- A toy quadcopter holds its height by a pressure sensor on its circuit board, under a plastic roof. This part shields the sensor's port from gusts off the rotors and from light, yet must let slow pressure changes through.
- Sensor: 2 × 2.5 mm, 0.95 mm high, port in its lid. Datum: the centre of the lid.
- An antenna cable passes 2.5 mm from the datum, along the sensor's 2 mm direction.
- An antenna wire rises 2.7 mm from the datum, along the sensor's 2.5 mm direction, and then hangs 3.2 mm above the lid. It must not be touched.
- It stays put through falls of 2 m.
- 100,000 a year.

Air must pass slowly, so the material is open-cell foam; closed cells would seal the port. It must be black, since pale foam this thin lets light through. A plain block can be die cut from sheet.

It is 4 × 4 mm, which covers the lid with 1 mm to spare on two sides and 0.75 mm on the others, so a slightly crooked block still hides the port. Half its width is 2 mm, which leaves 0.5 mm to the cable and 0.7 mm to the rising wire. At 2 mm thick it puts some depth of foam over the port and stays 1.2 mm below the antenna wire. Nothing squeezes it, so its cells stay open.

One dot of glue beside the port holds it. A full adhesive face would block the hole. The corners have a 1 mm radius.

The part in FreeCAD (millimetres):

```python
"""Barometer foam."""

import FreeCAD as App
import Part
from FreeCAD import Vector

FOAM_SIZE = (4, 4, 2)
PAD_CORNER = 1

length, width, height = FOAM_SIZE
foam = Part.makeBox(length, width, height, Vector(-length / 2, -width / 2, 0))

# Upright edges have their centres at mid-height
corners = [e for e in foam.Edges if abs(e.CenterOfMass.z - height / 2) < 1e-6]
foam = foam.makeFillet(PAD_CORNER, corners)

result = foam
Part.show(result)
```
